- Centre of the frame that carries a TV. It passes the load of two crossbars to a single hanging stud.
- Datum: the plate's middle; heights up and down from there.
- Crossbars: 30 mm high, 15 deep, with outside corners of 1.6 mm radius, centred 100 mm above and below. Each has two M5 threads, 35 mm each side of the middle, in the top of the upper bar and the underside of the lower.
- Hanging stud: 8 mm spigot, 52 mm above the middle, entering from behind.
- M6 clinch nut for a levelling screw, 52 mm below; it needs an 8.75 mm hole.
- A folded front plate closes the box. Its sides are 107 mm apart inside and 168 mm high.
- Load: 400 N, all on the upper bar.
- 30,000 a year.

The threads face up and down, so the plate needs a flange over the upper bar and one under the lower. That makes a shallow channel, folded in a progressive die from 2.66 mm DC01. This soft forming steel takes the 1.5 mm inside radius.

The upper bar hangs from its flange by two screws, 7.5 mm in front of the web. 400 N there makes 3 N m, or 27 MPa across the 94 mm flange. The flanges stop 0.3 mm short of the bars' front, so they don't hold off the front plate. Their holes are 6 mm, for M5 screws.

Between the bars the web widens to 106.9 mm over a height of 168, so that it fills the gap between the front plate's sides and can be welded to them. The stud's hole is 8.2 mm. The plate is coated after welding.

The part in FreeCAD (millimetres):

```python
"""Back plate. y and z count from its middle; x counts forward from a plane 32.34 mm behind the web's back face."""

import FreeCAD as App
import Part
from FreeCAD import Vector

BACK_T, BACK_R = 2.66, 1.5
SHEET = 1.52
CORNER = 2
HANGER_Z = 52
SPIGOT_D = 8
LEVEL_Z = -52
LEVEL_NUT_HOLE = 8.75
BAR_H = 30
BAR_W = 15
BAR_X = 42.5
BAR_Z = 100
BAR_SCREW_Y = 35
BAR_HOLE = 6
BACK_X, FRAME_Z = BAR_X - BAR_W / 2 - BACK_T, BAR_Z + BAR_H / 2
CENTRE_W = 110
CENTRE_SIDE = 168
FLANGE_W = 94
SIDES = (1, -1)

X, Y, Z = Vector(1, 0, 0), Vector(0, 1, 0), Vector(0, 0, 1)


def block(x0, x1, width, height):
    """A block from x0 to x1, centred in y and z."""
    return Part.makeBox(x1 - x0, width, height, Vector(x0, -width / 2, -height / 2))


def edges_along(shape, axis, x=None):
    """The straight edges parallel to axis, only those at the given x if there is one."""
    return [
        e
        for e in shape.Edges
        if isinstance(e.Curve, Part.Line)
        and abs(e.tangentAt(e.FirstParameter).dot(axis)) > 0.999
        and (x is None or abs(e.CenterOfMass.x - x) < 1e-4)
    ]


def channel(web, tip, width, height, t, r):
    """A folded U: the outside of its web lies at x = web, and its legs end at x = tip."""
    outer = block(web, tip, width, height)
    outer = outer.makeFillet(r + t, edges_along(outer, Y, web))
    inner = block(web + t, tip, width, height - 2 * t)
    inner = inner.makeFillet(r, edges_along(inner, Y, web + t))
    return outer.cut(inner)


top, tip = FRAME_Z + BACK_T, BAR_X + BAR_W / 2 - 0.3
plate = channel(BACK_X, tip, FLANGE_W, 2 * top, BACK_T, BACK_R)
plate = plate.makeFillet(CORNER, edges_along(plate, Z, tip))

web = block(BACK_X, BACK_X + BACK_T, FLANGE_W, 2 * BAR_Z)
web = web.fuse(block(BACK_X, BACK_X + BACK_T, CENTRE_W - 2 * SHEET - 0.1, CENTRE_SIDE)).removeSplitter()
web = web.makeFillet(CORNER, edges_along(web, X))
plate = plate.fuse(web).removeSplitter()

for z, d in ((HANGER_Z, SPIGOT_D + 0.2), (LEVEL_Z, LEVEL_NUT_HOLE)):
    plate = plate.cut(Part.makeCylinder(d / 2, BACK_T, Vector(BACK_X, 0, z), X))

for side in SIDES:
    screw = Part.makeCylinder(BAR_HOLE / 2, 2 * top, Vector(BAR_X, side * BAR_SCREW_Y, -top))
    plate = plate.cut(screw)

result = plate
Part.show(result)
```
